- Third foot of a two-wheeled robot: it slides over school floors, forwards, backwards and sideways when the robot turns.
- The deck's underside is 10.5 mm above the floor. The deck is 3 mm thick (±8%), with a slot of 12.7 x 3.25 mm that runs fore and aft. The deck's rear edge is 14 mm behind the slot's middle.
- It must cross floor joints of 2 mm.
- Load: 1 N as a rule, 4 N with a load stowed at the back, plus knocks.
- Pushed in from below by hand, and replaceable when worn.
- 3,000 a year.

Sliding in every direction asks for a dome, so this can't be a flat cut piece. I mould it in acetal, which slides well, wears slowly and springs. A radius of 8 mm rides up a 2 mm joint and stays inside the deck's edge. It is hollow with a 1.6 mm wall, to cool evenly.

Two barbed arms, 2.4 mm thick, rise through the deck's slot and catch by 0.5 mm. Rooted at the deck's underside they would be too short to bend, so slits in the dome's wall free them from 5 mm above the floor. The strain is then 1.5 x 2.4 x 0.5 / 8.75² = 2.4%, which acetal takes repeatedly.

The mould opens straight, without slides. Openings in the wall under the barbs let one half form their undersides. The slits' sides lean 3 degrees where the halves shut on each other, and the wall has 1 degree of draft.

CAD program (FreeCAD, mm):

```python
"""Skid. A hollow nub; two barbed arms stand free between slits in its wall"""

import math
import FreeCAD as App
import Part
from FreeCAD import Vector

SHEET = 3  # grained ABS, for every flat piece
GAP = 38  # between the decks
WHEEL_D = 65
AXLE_Z = WHEEL_D / 2  # midway between the decks
BELLY_Z = AXLE_Z - GAP / 2 - SHEET  # underside of the lower deck
BAY_Z = BELLY_Z + SHEET  # its upper face
SLOT_L = 12.7
TAB_W = SLOT_L - 0.2
PRONG_TIP = 2.7  # beyond the deck
BARB = 0.6  # beyond the arm's outer face
BARB_LAND = 0.4
BARB_PLAY = 0.25  # every snap spans one sheet
LEAD_IN = 30  # degrees
SKID_R = 8
SKID_WALL = 1.6
SKID_ARM = (2.4, 2.3)
SKID_WINDOW_W, SKID_ROOT_Z, SKID_SILL_Z, SKID_SILL_R, SKID_DRAFT = 6.6, 2.4, 5, 0.5, 1
SKID_SHUT_OFF = 3  # degrees, on both sides of each slit, where the mould's halves close on each other
SKID_ARM_X = TAB_W / 2 - (BAY_Z - SKID_ROOT_Z) * math.tan(math.radians(SKID_DRAFT))  # outer face, at the root


def prong(inner, outer, reach=SHEET, barb=BARB):
    """One barbed prong that hangs from a shoulder at y = 0 through a thickness of reach."""
    catch = -reach - BARB_PLAY
    tip = -reach - PRONG_TIP
    nose = outer + barb - (catch - BARB_LAND - tip) * math.tan(math.radians(LEAD_IN))
    points = [(inner, 0), (inner, tip), (nose, tip), (outer + barb, catch - BARB_LAND), (outer + barb, catch), (outer, catch), (outer, 0), (inner, 0)]
    return Part.Face(Part.makePolygon([Vector(x, y, 0) for x, y in points]))


def skid_dome(wall=0, top=BELLY_Z):
    """The skid's outside, or with wall the room in it."""
    r, lean = SKID_R - wall, math.radians(SKID_DRAFT)
    half = (math.pi / 2 + lean) / 2
    start = Vector(0, 0, wall)
    middle = Vector(r * math.cos(half), 0, SKID_R - r * math.sin(half))
    waist = Vector(r * math.cos(lean), 0, SKID_R - r * math.sin(lean))
    rim = Vector(waist.x + (top - waist.z) * math.tan(lean), 0, top)
    arc = Part.Arc(start, middle, waist).toShape()
    lines = Part.makePolygon([waist, rim, Vector(0, 0, top), start])
    profile = Part.Face(Part.Wire([arc] + lines.Edges))
    return profile.revolve(Vector(0, 0, 0), Vector(0, 0, 1), 360)


def tapered(width, foot, top, lean, reach):
    """A bar along x, reach each way, of that width at its top, with sides that lean in by lean degrees."""
    spread = (top - foot) * math.tan(math.radians(lean))
    points = [(-width / 2 - spread, foot), (width / 2 + spread, foot), (width / 2, top), (-width / 2, top), (-width / 2 - spread, foot)]
    section = Part.Face(Part.makePolygon([Vector(-reach, y, z) for y, z in points]))
    return section.extrude(Vector(2 * reach, 0, 0))


def skid_arm_room():
    return tapered(SKID_ARM[1], 0, BAY_Z + PRONG_TIP + 1, SKID_SHUT_OFF, 2 * SKID_R)


def skid_windows():
    """A round-ended slit on each side of each arm."""
    slits = tapered(SKID_WINDOW_W, SKID_SILL_Z, BELLY_Z, -SKID_SHUT_OFF, SKID_R + 2).cut(skid_arm_room())
    windows = []
    for slit in slits.Solids:
        sill = [e for e in slit.Edges if e.BoundBox.ZMax < SKID_SILL_Z + 0.01 and e.BoundBox.XLength > SKID_R]
        windows.append(slit.makeFillet(SKID_SILL_R, sill))
    return windows


arm = prong(-SKID_ARM[0], 0, BAY_Z - SKID_ROOT_Z)
arm.Placement = App.Placement(
    Vector(SKID_ARM_X, -SHEET, SKID_ROOT_Z),
    App.Rotation(Vector(1, 0, 0), -90) * App.Rotation(Vector(0, 0, 1), SKID_DRAFT),
)
arm = arm.extrude(Vector(0, 2 * SHEET, 0))
arms = arm.fuse(arm.mirror(Vector(0, 0, 0), Vector(1, 0, 0)))
arms = arms.common(skid_arm_room()).common(skid_dome(top=AXLE_Z))

# under the barbs, for the mould
openings = skid_arm_room().cut(Part.makeBox(2 * SKID_ARM_X, 2 * SKID_R, 3 * SKID_R, Vector(-SKID_ARM_X, -SKID_R, 0)))

skid = skid_dome()
for room in [skid_dome(SKID_WALL)] + skid_windows() + [openings]:
    skid = skid.cut(room)
skid = skid.fuse(arms).removeSplitter()

result = skid
Part.show(result)
```
